A drone's tilting camera sits in a two-part housing, and this is the front part, which turns from level to 90° down. From the tilt axis and the housing's middle, it meets the rear part on the upright plane through the axis, on an outline 16.6 wide and 15 high, where 1.4 mm screws arrive at 5.7 right, 3 up and 5.7 left, 3 down (seen from behind); it holds an 8 mm square camera with its shoulder 4.9 ahead and a lens of 4.9, inside a trim ring of 13.2 × 11.4, 1.15 wide and thick, whose face is 8.3 ahead. On the right a gear with its hub sits on a 3.6 mm shaft with flats 2.6 apart, from 8.4 to 10.95 out, followed by a 2.7 bearing whose floor is at 13.2; on the left are a 3.8 bearing, the camera's 0.6 lead and a 0.3 spring wire 3.45 above the axis. 200,000 a year.

The housing is split on the tilt axis, so I can mould this half in ABS with a straight pull forward.

The right trunnion belongs wholly to this half. The gear then sits on one solid piece, with no seam in its bore. Beyond the flats it steps down to a 2.5 mm journal, which ends 0.6 mm short of the bearing's floor and leaves room for the gate's mark on its end. The left trunnion is split on the seam and hollow, 1.7 mm inside, so that the camera's lead is laid in instead of threaded. Half of the spring wire's hole lies on the same seam.

Inside, ribs guide the camera and stop its shoulder. Two 3.1 mm bosses take the screws, with pilots 4.5 mm deep. In front, a raised field centres the trim ring, and the 5 mm lens opening flares outward. The side walls are 1.1 mm.

The part in CadQuery (millimetres):

```python
"""Camera front."""

import math
import cadquery as cq

WALL, DRAFT = 1.0, 1.0
SIDES = (-1, 1)
PILOT = 1.1
CAM_W, CAM_R, CAM_CORNER, CAM_FACE, BROW = 8.3, 7.5, 3.2, 8.3, 4
MODULE_SEAT = 4.9
MODULE_SIZE = 8
FACE_W, FACE_H, FACE_CORNER, LENS_D = 13.2, 11.4, 3.5, 5.4
TRIM_W, TRIM_T = 1.15, 1.15  # the least that fills
CAM_SCREWS = [(5.7, -3), (-5.7, 3)]
TRUNNION_D, TRUNNION_FLATS, JOURNAL_D, LEAD_BORE = 3.6, 2.6, 2.5, 1.7
CHEEK_OUT = 14.2
JOURNAL_END = CHEEK_OUT - WALL - 0.6  # short of its seat's floor, to leave room for the gate's vestige
GEAR_W = 1.7
GEAR_IN = 9.25
SPRING_R = 3.4
SPRING_BEND_R = 0.6
SPRING_HOLE = 0.6


def tan(degrees):
    return math.tan(math.radians(degrees))


def peg(at, d, start, end, draft):
    """A round boss or core pin toward the nose, d across at its start."""
    length = abs(end - start)
    cone = cq.Solid.makeCone(
        d / 2,
        d / 2 - length * tan(draft),
        length,
        cq.Vector(at[0], -start, at[1]),
        cq.Vector(0, start - end, 0),
    )
    return cq.Workplane(obj=cone)


def turned(points):
    """A profile of places along x and radii, revolved about x."""
    return cq.Workplane("XY").polyline(points).close().revolve(360, (0, 0, 0), (1, 0, 0))


def driven_trunnion():
    """On the right, whole on the front half: flats for the wheel, then a journal.."""
    step = GEAR_IN + GEAR_W
    root = CAM_W - WALL
    flats = CAM_W + 0.05
    trunnion = cq.Workplane("YZ", origin=(-step, 0, 0)).circle(TRUNNION_D / 2).extrude(step - root)
    for s in SIDES:
        trunnion = trunnion.cut(
            cq.Workplane("YZ", origin=(-step, 0, 0))
            .center(0, s * (TRUNNION_FLATS / 2 + 3) / 2)
            .rect(6, 3 - TRUNNION_FLATS / 2)
            .extrude(step - flats)
        )
    journal = turned([
        (-step, 0),
        (-step, JOURNAL_D / 2),
        (-JOURNAL_END + 0.3, JOURNAL_D / 2),
        (-JOURNAL_END, JOURNAL_D / 2 - 0.3),
        (-JOURNAL_END, 0),
    ])
    return trunnion.union(journal)


def hollow_trunnion():
    """On the left, split on the seam, so that the camera's lead is laid in.."""
    whole = turned([
        (CAM_W - 0.7, 0),
        (CAM_W - 0.7, TRUNNION_D / 2),
        (9.9, TRUNNION_D / 2),
        (10.1, TRUNNION_D / 2 - 0.2),
        (10.1, 0),
    ])
    return whole.intersect(cq.Workplane("XZ").rect(40, 18).extrude(5))


def snout(inset=0.0):
    sections = [
        cq.Sketch()
        .rect(w - 2 * inset, h - 2 * inset)
        .vertices()
        .fillet(r - inset)
        .moved(cq.Location(cq.Vector(0, 0, ahead)))
        for ahead, w, h, r in (
            (0, 2 * CAM_W - 0.1, 2 * CAM_R, CAM_CORNER),
            (BROW, 16.1, 14.7, 3.2),
            (CAM_FACE - TRIM_T - inset * 0.3, FACE_W + 1.8, FACE_H + 2, FACE_CORNER + 0.3),
        )
    ]
    return cq.Workplane("XZ").placeSketch(*sections).loft(ruled=True)


face = CAM_FACE - TRIM_T
cavity = snout(WALL + 0.1).intersect(cq.Workplane("XZ").rect(18, 18).extrude(face - 0.9))
plinth = (
    cq.Workplane("XZ", origin=(0, -face, 0))
    .placeSketch(
        cq.Sketch()
        .rect(FACE_W - 2 * TRIM_W - 0.1, FACE_H - 2 * TRIM_W - 0.1)
        .vertices()
        .fillet(FACE_CORNER - TRIM_W)
    )
    .extrude(CAM_FACE - 0.25 - face, taper=DRAFT)
)
body = snout().cut(cavity).union(plinth)

# Seat and guides of the camera module, screw bosses
within = snout(WALL / 2)
for z, ahead in ((MODULE_SIZE / 2 + 0.07, 2.4), (3, MODULE_SEAT)):
    length = face - 0.5 - ahead
    growth = 2 * length * tan(0.5)
    for s in SIDES:
        rib = (
            cq.Workplane("ZX", origin=(0, 0.5 - face, 0))
            .center(s * (z + CAM_R) / 2, 0)
            .rect(CAM_R - z + growth, 1.2 + growth)
            .extrude(length, taper=0.5)
        )
        body = body.union(rib.intersect(within))
for at in CAM_SCREWS:
    body = body.union(peg(at, 3.1, 0, face - 0.5, draft=-0.5).intersect(within))

body = body.union(driven_trunnion()).union(hollow_trunnion())
for at in CAM_SCREWS:
    body = body.cut(peg(at, PILOT + 0.04, 0, 4.5, draft=0.5))

# On the left, half in each half: for the camera's lead and for the spring's leg..
body = body.cut(cq.Workplane("YZ", origin=(6.5, 0, 0)).circle(LEAD_BORE / 2).extrude(4.5))
body = body.cut(
    cq.Workplane("YZ", origin=(6.5, 0, 0))
    .center(0, math.hypot(SPRING_R, SPRING_BEND_R))
    .circle(SPRING_HOLE / 2)
    .extrude(CAM_W + 0.5 - 6.5)
)

body = body.cut(
    cq.Workplane("XZ", origin=(0, 1 - face, 0)).circle((LENS_D - 0.4) / 2).extrude(CAM_FACE - face + 1)
)
body = body.cut(peg((0, 0), LENS_D + 0.6, CAM_FACE, CAM_FACE - 0.6, draft=45))

result = body
```
